This is the body of the robot's last joint. It sits in the forearm's end and holds bearing, seal, gear and motor cap on one vertical axis. The tool below weighs up to 80 kg with its load, and the gear reacts with 210 N m at peak. 200 a year.

Heights count up from the bearing's lower face.
- Forearm: two 4 mm steel sheets at 15 to 19 and 115 to 119, with 140.4 mm holes.
- Bearing: 120 outside, 15 high, eight M5 screws on 105, from below.
- Shaft: 54.9 mm up to 66. A seal 72 x 8 must run on it and keep the gear's grease in.
- Gear ring: 110 outside, seated at 92, twelve M5 on 100, from above. A cup 81 mm wide turns below it, down to 68.
- Motor cap: 110 spigot, face at 132, six M5 on 126.
- A 5 mm setting pin enters from below, 65 mm off the axis. Seen from above, it lies 80° counter-clockwise from the forearm's line, counted from the direction away from the elbow.

Bearing and gear must agree within 0.03 mm.

Everything here is round and on one axis, so the housing is turned from S355 hollow bar, 140 mm outside and 132 high. Steel lets it be welded into both forearm sheets, which stand 100 mm apart and hold it against tilting.

Welding would spoil a 0.03 mm fit. The 120 and 110 mm seats are therefore finished to H7 afterwards, and the seal's 72 mm seat to H8, all in one clamping, and the threads are cut then too.

From below, the bore steps from 120 to 92 and then to 72 mm. Each step is narrower, so the seal goes in first, past the bearing's seat, against a shoulder with a 60 mm eye. It sits between 48 and 56, on the shaft's track. Above the shoulder an 86 mm bore gives the turning cup about 2.5 mm all round, and at 92 it opens to 110 for gear ring and cap.

The wall is 10 mm at the bearing and 15 at the top, enough for the cap's M5 threads. The pin's hole is 10 mm deep in the lower rim. It too is drilled after welding, as its angle counts from the forearm.

The part in CadQuery (millimetres):

```python
"""Wrist housing. z counts from the bearing's lower face, and x points along the forearm, away from the elbow; the heights over 2000 below count from the floor."""

from math import cos, radians, sin
import cadquery as cq


def polar(r, angle):
    return r * cos(radians(angle)), r * sin(radians(angle))


def circle_of(pcd, count, start=0.0):
    return [polar(pcd / 2, start + 360 * k / count) for k in range(count)]


WRIST_HOME = -70  # the middle of the wrist's range, in degrees from the forearm
PITCH = {3: 0.5, 4: 0.7, 5: 0.8, 6: 1.0, 8: 1.25, 10: 1.5, 12: 1.75, 16: 2.0}
LEAD_IN = 0.5
ZERO_PIN = 5  # waist, elbow and wrist each have holes that line up for this pin in the middle of the range, where the encoder is zeroed
BOSS_D = 140
WRIST_Z = 2030
WRIST_TOP = 2162
CAP_SCREWS = circle_of(126, 6, 30)
WAVE_Z = 2122
WAVE_OD = 110
WAVE_SCREWS = circle_of(100, 12, 15)
XR_OD = 120
XR_B = 15
XR_OUTER = circle_of(105, 8)
SEAL_OD = 72
SEAL_W = 8
SEAL_Z = 2078
CUP_ROOM = 86
HOUSING_ZERO = polar((BOSS_D + XR_OD) / 4, 150 + WRIST_HOME)


def level(z):
    return cq.Workplane("XY", origin=(0, 0, z))


def under(z, x=0, y=0):
    return cq.Workplane(cq.Plane((x, y, z), (1, 0, 0), (0, 0, -1)))


def tap_drill(d):
    return round(d - PITCH[d] + 0.01, 1)


def tap_blind(body, plane, points, d, depth):
    return (
        body.copyWorkplane(plane)
        .pushPoints(points)
        .hole(d, depth)
        .pushPoints(points)
        .hole(tap_drill(d), depth + 3 * PITCH[d])
    )


def stepped(z, *steps, bore=False, edge=LEAD_IN):
    """(r, z) along a turned face that starts at z; each step is (diameter, z of its end). Sharp edges are chamfered."""
    into, points = (1 if bore else -1), []
    for k, (d, end) in enumerate(steps):
        r = d / 2
        low = k == 0 or into * (steps[k - 1][0] - d) > 0
        high = k == len(steps) - 1 or into * (steps[k + 1][0] - d) > 0
        points += [(r + into * edge, z), (r, z + edge)] if low else [(r, z)]
        points += [(r, end - edge), (r + into * edge, end)] if high else [(r, end)]
        z = end
    return points


def turn(outside, inside):
    """Revolves what lies between two stepped faces."""
    return (
        cq.Workplane("XZ")
        .polyline(outside + inside[::-1])
        .close()
        .revolve(360, (0, 0, 0), (0, 1, 0))
    )


WRIST_H, SEAL_SEAT = WRIST_TOP - WRIST_Z, SEAL_Z + SEAL_W - WRIST_Z
WRIST_HOUSING = (stepped(0, (BOSS_D, WRIST_H)),
                 stepped(0, (XR_OD, XR_B), (92, SEAL_SEAT - SEAL_W - 1), (SEAL_OD, SEAL_SEAT), (60, SEAL_SEAT + 4), (CUP_ROOM, WAVE_Z - WRIST_Z), (WAVE_OD, WRIST_H), bore=True))

housing = turn(*WRIST_HOUSING)
housing = tap_blind(housing, under(XR_B), XR_OUTER, 5, 12)
housing = tap_blind(housing, level(WAVE_Z - WRIST_Z), WAVE_SCREWS, 5, 10)
housing = tap_blind(housing, level(WRIST_H), CAP_SCREWS, 5, 12)
housing = housing.copyWorkplane(under(0, *HOUSING_ZERO)).pushPoints([(0, 0)]).hole(ZERO_PIN, 10)

result = housing
```
